A small air cylinder is sold by parcel and must still be identifiable after years on a machine. This part carries its type and pressure limit.

- Goes on a flat, hard-anodised aluminium face, 30 mm wide and 61.5 mm long, with nothing else on it.
- The print needs a clear block of 22 × 12 mm, read along the face.
- Meets oil, grease and wiping hands at −10 to 60 °C.
- Must not catch or lift at its edges when the cylinder slides in and out of a carton.
- Applied by hand after the leak test, without tools or curing time.
- 20,000 a year.

The print block of 22 × 12 mm gets a 2 mm margin all round, which makes the label 26 × 16 mm. On a 30 mm face that leaves 7 mm at each side, so hand placement need not be exact and no edge comes near the body's corners.

Self-adhesive polyester film suits the job: it withstands oil and wiping, and sticks at once after the leak test. Paper would soak up oil. Engraving the body would need no label, but adds a machine step to every piece.

The film is 0.1 mm thick, so there is little edge to catch on a carton. Corners of 2 mm radius are harder to lift than square ones. A steel-rule die cuts the plain outline in one stroke.

The part in CadQuery (millimetres):

```python
"""Label."""

import cadquery as cq

LABEL_L, LABEL_W, LABEL_R, LABEL_T = 26, 16, 2, 0.1

result = (
    cq.Workplane("XY")
    .rect(LABEL_L, LABEL_W)
    .extrude(LABEL_T)
    .edges("|Z")
    .fillet(LABEL_R)
)
```
